- The lower half of a cargo drone's removable pod; the cargo lies in it.
- Datum: the joint plane with the pod's deck, on the centre line at the widest place.
- The deck's rim there is 121 mm to each side, 190 ahead and 325 aft: a superellipse, exponent 3 ahead and 2.8 aft.
- A lap strip is glued inside both halves and reaches 10 mm below the joint.
- A carton 200 long, 100 wide and 100 high must fit below the joint, centred 38 mm aft.
- Level ground is 290 mm below the joint; keep 100 clear.
- Cargo of 3 kg, 90 N in a 3 g landing. The pod flies at up to 30 m/s.
- Rain may get in with the cargo and must get out.
- 50 a year.

A deep, smooth bowl at 50 a year suits vacuum-formed ABS on a single tool. Every side leans inward toward the bottom, so the part leaves the tool.

The tub is 152 mm deep, which leaves 138 mm above the ground. Its flanks stay almost upright for the first 100 mm or so, which makes room for the carton. The ends sweep in from the rim down, the rear one more gently, to let the air close behind the pod.

The finished wall is 1.1 mm. The formed surface is about twice the area of the mouth, so the sheet must start at more than twice that thickness.

The rim is left plain, because the lap strip lines up both halves. Its 10 mm band gives some 13,000 mm² of glue, so 90 N is a very low stress. A 3 mm drain sits in the flat bottom, the lowest place.

CAD program (FreeCAD, mm):

```python
"""Pod tub, in the aircraft's frame: z = 0 is level ground and the nose points to -y, so the brief's datum lies at (0, -110, 290)."""

import math
import FreeCAD as App
import Part
from FreeCAD import Vector

SEAM = 0.095  # each rim of a formed shell stops this short of its parting
DRAIN = 3  # diameter of the drain at the lowest place
POD_Z, POD_WALL = 290, 1.1
POD_TUB = [(POD_Z, 121, -300, 215, -110, 3, 2.8), (260, 120, -293, 184, -110, 3, 2.9), (220, 118, -272, 124, -108, 3, 3.2),
           (183, 113, -236, 54, -102, 3.2, 3.8), (156, 101, -194, 0, -96, 3.4, 4.2), (144, 82, -160, -28, -92, 3.4, 4.2),
           (138, 52, -128, -52, -90, 3.2, 3.6)]
POD_DRAIN_Y = -90


def eased(rows, count):
    """Rows at even steps on curves that pass through the given ones and never overshoot them."""
    steps = [math.hypot(b[0] - a[0], max(abs(v - u) for u, v in zip(a[1:4], b[1:4]))) for a, b in zip(rows, rows[1:])]
    rates = [[(v - u) / h for u, v in zip(a, b)] for a, b, h in zip(rows, rows[1:], steps)]
    slopes = [rates[0], *([2 * p * q / (p + q) if p * q > 0 else 0 for p, q in zip(a, b)] for a, b in zip(rates, rates[1:])), rates[-1]]
    out = []
    for i in range(count):
        s, k = i * sum(steps) / (count - 1), 0
        while k < len(steps) - 1 and s > steps[k]:
            s, k = s - steps[k], k + 1
        t, h = s / steps[k], steps[k]
        out.append([(1 + 2 * t) * (1 - t) ** 2 * a + t * (1 - t) ** 2 * h * p + t * t * (3 - 2 * t) * b + t * t * (t - 1) * h * q
                    for a, b, p, q in zip(rows[k], rows[k + 1], slopes[k], slopes[k + 1])])
    return out


def with_slopes(rows):
    """Each row with the rate at which its sizes change along the first column."""
    pairs = [(rows[max(k - 1, 0)], rows[min(k + 1, len(rows) - 1)]) for k in range(len(rows))]
    return [(row, [(v - u) / (b[0] - a[0]) for u, v in zip(a, b)]) for row, (a, b) in zip(rows, pairs)]


def row_at(rows, place):
    """The row at a place along the first column, in a straight line between its neighbours."""
    k = min(max(sum(row[0] <= place for row in rows) - 1, 0), len(rows) - 2)
    a, b = rows[k], rows[k + 1]
    return [u + (v - u) * (place - a[0]) / (b[0] - a[0]) for u, v in zip(a, b)]


def spline(points, first, last):
    """A cubic edge through points at parameters 0, 1, 2..., with the given derivatives at its ends."""
    n = len(points) - 1
    start, end = points[0] + first * (1 / 3), points[-1] - last * (1 / 3)
    # each inner point is a weighted mean of three poles: eliminate forwards, then solve backwards
    steps = [(0.0, start)]
    for i in range(1, n):
        a = 1 / 4 if i == 1 else 1 / 6
        c = 1 / 4 if i == n - 1 else 1 / 6
        f, g = steps[-1]
        pivot = 1 - a - c - a * f
        steps.append((c / pivot, (points[i] - g * a) * (1 / pivot)))
    poles = [points[-1], end]
    for f, g in reversed(steps[1:]):
        poles.append(g - poles[-1] * f)
    poles += [start, points[0]]
    poles.reverse()
    curve = Part.BSplineCurve()
    curve.buildFromPolesMultsKnots(poles, [4] + [1] * (n - 1) + [4], [float(k) for k in range(n + 1)], False, 3)
    return curve.toShape()


def arch(centre, half, reach, power):
    """Half a superellipse from +x to -x that bulges by reach along y."""
    turns = [k * math.pi / 200 for k in range(201)]
    rise = [math.sin(t) ** (2 / power) if 0 < k < 200 else 0 for k, t in enumerate(turns)]
    fine = [(half * math.copysign(abs(math.cos(t)) ** (2 / power), math.cos(t)), r * reach) for t, r in zip(turns, rise)]
    run = [0]
    for a, b in zip(fine, fine[1:]):
        run.append(run[-1] + math.dist(a, b))
    rows = [(s, *p) for s, p in zip(run, fine)]
    spots = [row_at(rows, run[-1] * k / 16) for k in range(17)]
    points = [centre + Vector(x, y, 0) for _, x, y in spots]
    way = Vector(0, math.copysign(run[-1] / 16, reach), 0)
    return spline(points, way, way * -1)


def pod_wires(inset):
    """Plan outlines of the pod's tub, from the parting on."""
    rows, wires = with_slopes(eased(POD_TUB, 24)), []
    for k, ((z, half, front, rear, widest, ahead, behind), slopes) in enumerate(rows):
        lift = inset * (1 if k == len(rows) - 1 else abs(slopes[1]) / math.hypot(1, slopes[1]) if k else 0)
        d_half, d_front, d_rear = (inset * math.hypot(1, s) - lift * abs(s) for s in slopes[1:4])
        centre = Vector(0, widest, z + lift)
        wires.append(Part.Wire([arch(centre, half - d_half, front + d_front - widest, ahead),
                                arch(centre, half - d_half, rear - d_rear - widest, behind)]))
    return wires


def pod_body(inset=0.0):
    return Part.makeLoft(pod_wires(inset), True, False, False, 8)


def pod_shell():
    shell = pod_body().cut(pod_body(POD_WALL))
    return shell.cut(Part.makeBox(400, 800, 2 * SEAM, Vector(-200, -400, POD_Z - SEAM)))


def pod_drain():
    """What the drill takes out, from outside the tub."""
    return Part.makeCylinder(DRAIN / 2, 7, Vector(0, POD_DRAIN_Y, POD_TUB[-1][0] - 2))


tub = pod_shell().cut(pod_drain())

result = tub
Part.show(result)
```
